Behind the rotating brush of a robot vacuum, dirt can escape under the brush guard. This part shuts that gap.

- The guard's flat underside rides 1.5 mm above a hard floor, carried by skids at both ends. The skids leave 175 mm between them.
- The brush's core is 164.5 mm long. The part must cover that length.
- Behind the guard's mouth there is a flat land 5.8 mm wide, up to the grooves round two latches. The part is fixed there and must not cover the grooves.
- It slides on tiles, wood and short carpet at 0.3 m/s, wet or dry, and must not scratch.
- The brush module can lift over bumps, so the part carries no weight.
- Quantity: 50,000 a year.

The gap is 1.5 mm high and the skids hold it constant, so a plain strip can fill most of it. A strip of the full 1.5 mm would leave nothing for the 0.2 mm double-sided tape that holds it, or for the sheet's tolerance of about ±0.2 mm. It could stand 0.4 mm below the skids, lift them off the floor and carry the module's weight. So the strip is 1 mm thick. With the tape that makes 1.0 to 1.4 mm and clears a hard floor by 0.1 to 0.5 mm, so the strip carries no load and stops coarser dirt, but fine dust can still pass.

EPDM rubber is soft enough for wood and tiles and isn't harmed by water. The section is a simple rectangle, so the strip is cut from 1 mm sheet on a steel-rule die. Tape holds poorly on bare EPDM, so the face that is stuck to the guard is primed first.

It is 164.5 mm long, equal to the brush's core, and leaves about 5 mm to each skid when centred between them. The width of 4 mm sits on the 5.8 mm land with some room for placing it by hand, and keeps off the latch grooves. The corners are rounded to 1 mm, so that they don't start to peel.

The strip will wear with use. Since it is flat and stuck on, it can be replaced without changing the guard.

The part in build123d (millimetres):

```python
"""Scraper."""

from math import radians, sin, tan
from build123d import *

DRAFT = 1
ROLLER_X = (-78.5, 86)
SHEET_T = 1  # with tape and tolerance 1.4 at most, in a gap of 1.5


def outline(*corners):
    """A polygon; a corner given as (u, v, radius) is rounded."""
    points, edges, ends = [Vector(*c[:2]) for c in corners], [], []
    for k, corner in enumerate(corners):
        here = points[k]
        if len(corner) < 3:
            ends.append((here, here))
            continue
        back, ahead = (points[k - 1] - here).normalized(), (points[(k + 1) % len(points)] - here).normalized()
        half = radians(back.get_angle(ahead)) / 2
        ends.append((here + back * (corner[2] / tan(half)), here + ahead * (corner[2] / tan(half))))
        edges.append(Edge.make_three_point_arc(ends[k][0], here + (back + ahead).normalized() * corner[2] * (1 / sin(half) - 1), ends[k][1]))
    edges += [Edge.make_line(ends[k - 1][1], ends[k][0]) for k in range(len(ends)) if (ends[k - 1][1] - ends[k][0]).length > 1e-6]
    face = Face(Wire(edges))
    return face if face.normal_at().Z > 0 else -face


def rect(u0, u1, v0, v1, r=0):
    return outline(*[(u, v, r) if r else (u, v) for u, v in ((u0, v0), (u1, v0), (u1, v1), (u0, v1))])


def centred(w, h, r=0, at=(0, 0)):
    return rect(at[0] - w / 2, at[0] + w / 2, at[1] - h / 2, at[1] + h / 2, r)


PLANES = {"Z": Plane.XY, "X": Plane.YZ, "Y": Plane.XZ}


def prisms(sketch, start, end, draft=DRAFT, along="Z"):
    """Extrudes sketches from start to end along an axis; the sides lean in by the draft. Along X a sketch is (y, z), along Y (x, z)."""
    sign = -1 if along == "Y" else 1
    base = PLANES[along].offset(sign * start)
    way, solids = base.z_dir * sign * (1 if end > start else -1), []
    for face in [f for s in (sketch if isinstance(sketch, list) else [sketch]) for f in s.faces()]:
        solid = Solid.extrude(face.moved(base.location), way * abs(end - start))
        if draft:
            solid = solid.draft([f for f in solid.faces() if abs(f.normal_at().dot(way)) < 0.5], Plane(base.origin, z_dir=way), draft)
        solids.append(solid)
    return solids


def pad(*args, **words):
    add(prisms(*args, **words))


CORE_L = ROLLER_X[1] - ROLLER_X[0]


def flat(plan, thick, *holes):
    with BuildPart() as part:
        pad(plan - list(holes) if holes else plan, 0, thick, 0)
    return part.part


result = flat(centred(CORE_L, 4, 1), SHEET_T)
```
